In a spring-applied holding brake, a flat plate is pushed against a friction disc by springs and pulled back by an electromagnet. Design the plate. Radii are from the shaft's axis; angles start at the cable passage.
- Magnet: inner pole 22 to 36 mm across, outer pole 50 to 68 mm.
- Lining: a ring 39 to 51 mm across, 6.2 mm from the poles. The new brake's stroke is 0.2 mm, and the plate may use up 0.01 mm of its tolerance.
- Six springs at radius 29.5 mm, from 30 degrees in steps of 60, push with 390 N in all.
- Three fixed posts, 6.92 mm across, at radius 29.5 mm and 60, 180 and 300 degrees, guide the plate and take its 3.5 N m of brake torque.
- Cables need a passage 12 mm wide from radius 27.5 mm outwards.
- A 17.8 mm shaft turns inside; the housing leaves a circle 73 mm across.
- 3,000 a year, dry.

The plate must carry magnetic flux, so it is soft steel, S235. Lining and poles leave 6.0 mm for it after the stroke. That is enough: at the inner pole's edge the flux crosses 2π × 18 × 6 = 679 mm², more than the pole's own 638 mm².

The outline is laser-cut from sheet. Both faces are then ground, because flatness and thickness set the stroke directly.

At 72 mm across, the plate covers the outer pole and leaves 3 mm of steel outside the guide holes, or 2.5 mm at its chamfered faces. The 22 mm bore matches the inner pole and clears the shaft.

The three guide holes are reamed to 7 mm. Their 0.08 mm of play lets the plate slide without tilting tight, yet allows little rotation. Each post takes 3.5 / 0.0295 / 3 = 40 N. The cable notch has rounded corners, but these lie only in the outline: sharp edges at the plate's two faces could still cut the insulation of cables that they rub as the plate moves. A 0.5 mm chamfer therefore runs round the whole outline, notch included, on both faces. It is cut after grinding, which would leave the edges sharp again, and stays 1.5 mm clear of the lining. The plate is blackened against rust, which is enough only in the dry: the oil that usually follows must be left off, because it would spoil the lining's grip.

The model, in CadQuery:

```python
"""Armature."""

import cadquery as cq

BRAKE_BORE = 22
BRAKE_SCREW_R = 29.5
SPACER_TURN = 60
NOTCH_ROOT = 27.5
NOTCH_W = 12
NOTCH_R = 3.5
BRAKE_PLATE_D = 72
ARMATURE_T = 6
GUIDE_D = 7
EDGE_CHAMFER = 0.5  # round the outline on both faces, so that the notch doesn't cut the cables; after grinding


def lead_notch(thickness):
    return (
        cq.Workplane("XY")
        .box(20, NOTCH_W, thickness, centered=(False, True, False))
        .edges("|Z")
        .fillet(NOTCH_R)
        .translate((NOTCH_ROOT, 0, 0))
    )


def brake_plate(bore, thickness):
    """The plate as it is laser-cut, before its guide holes."""
    return (
        cq.Workplane("XY")
        .circle(BRAKE_PLATE_D / 2)
        .extrude(thickness)
        .cut(lead_notch(thickness))
        .edges("|Z")
        .edges(">X")
        .fillet(1)
        .faces(">Z")
        .workplane(origin=(0, 0, 0))
        .hole(bore)
    )


armature = (
    brake_plate(BRAKE_BORE, ARMATURE_T)
    .faces("|Z")
    .map(lambda face: face.outerWire())
    .edges()
    .chamfer(EDGE_CHAMFER)
    .faces(">Z")
    .workplane(origin=(0, 0, 0))
    .polarArray(BRAKE_SCREW_R, SPACER_TURN, 360, 3)
    .hole(GUIDE_D)
)

result = armature
```
